A soldering iron with a 20 mm nylon grip is held upright between a fixed holder and a removable front half. We need the front half, 400 a year.

Take the iron's axis and the holder's underside as datum. The holder has a half bore of 20 and ends 0.5 behind the axis. Its M4 threads, 11 deep, point forward at 13.5 to each side and 6 up. The grip has a 23 mm shoulder that rests on the holder's top at height 12, so don't rise above that.

The iron may be pushed up with 165 N, or 247 N with the air at its highest, and must not slip. Operators change irons from the front with a hex key.

Only friction stops the iron from sliding up. With 0.2 on nylon and two halves gripping, 247 N needs 247 / 0.4 = 620 N of clamping, or 310 N a screw, which an M4 gives easily.

The cap is a 40 × 14.5 × 12 block of 6061, milled with a half bore of 20 and anodised. Its face stops 0.5 short of the axis. With the holder's 0.5 that leaves a 1 mm gap, so the screws squeeze the grip and not the two halves against each other.

In front of the bore 5 mm of metal remains. Bending there is about 310 N × 8.5 mm = 2.6 N m, which gives 53 MPa on 12 × 5. That is at the least clamping. As the halves don't meet, the cap bends under all that the screws pull: an M4's usual 3 N m gives about 3750 N each and 640 MPa, and 6061-T6 yields at about 275. So the screws must be tightened to only 0.8 N m, with a hex key preset to that. It gives about 1000 N each and 170 MPa, and the grip then holds 2000 × 0.4 = 800 N. The heads sit in counterbores 4 deep, open to the front for the key.

CAD program (CadQuery, mm):

```python
"""Clamp cap."""

import cadquery as cq

CLEARANCE = {3: 3.4, 4: 4.5, 5: 5.5, 6: 6.6}
COUNTERBORE = {3: 6.5, 4: 8, 5: 9.5, 6: 11}

CLAMP_W = 40
CLAMP_H = 12
CLAMP_BORE = 20
CLAMP_GAP = 1
CLAMP_SCREW_XS = (-13.5, 13.5)
CAP_D = 15

cap = (
    cq.Workplane("XY")
    .box(CLAMP_W, CAP_D - CLAMP_GAP / 2, CLAMP_H, centered=(True, False, False))
    .translate((0, -CAP_D, 0))
    .cut(cq.Workplane("XY").circle(CLAMP_BORE / 2).extrude(CLAMP_H))
)

cap = (
    cap.copyWorkplane(cq.Workplane("XZ", origin=(0, -CAP_D, 0)))
    .pushPoints([(x, CLAMP_H / 2) for x in CLAMP_SCREW_XS])
    .cboreHole(CLEARANCE[4], COUNTERBORE[4], 4)
)

result = cap
```
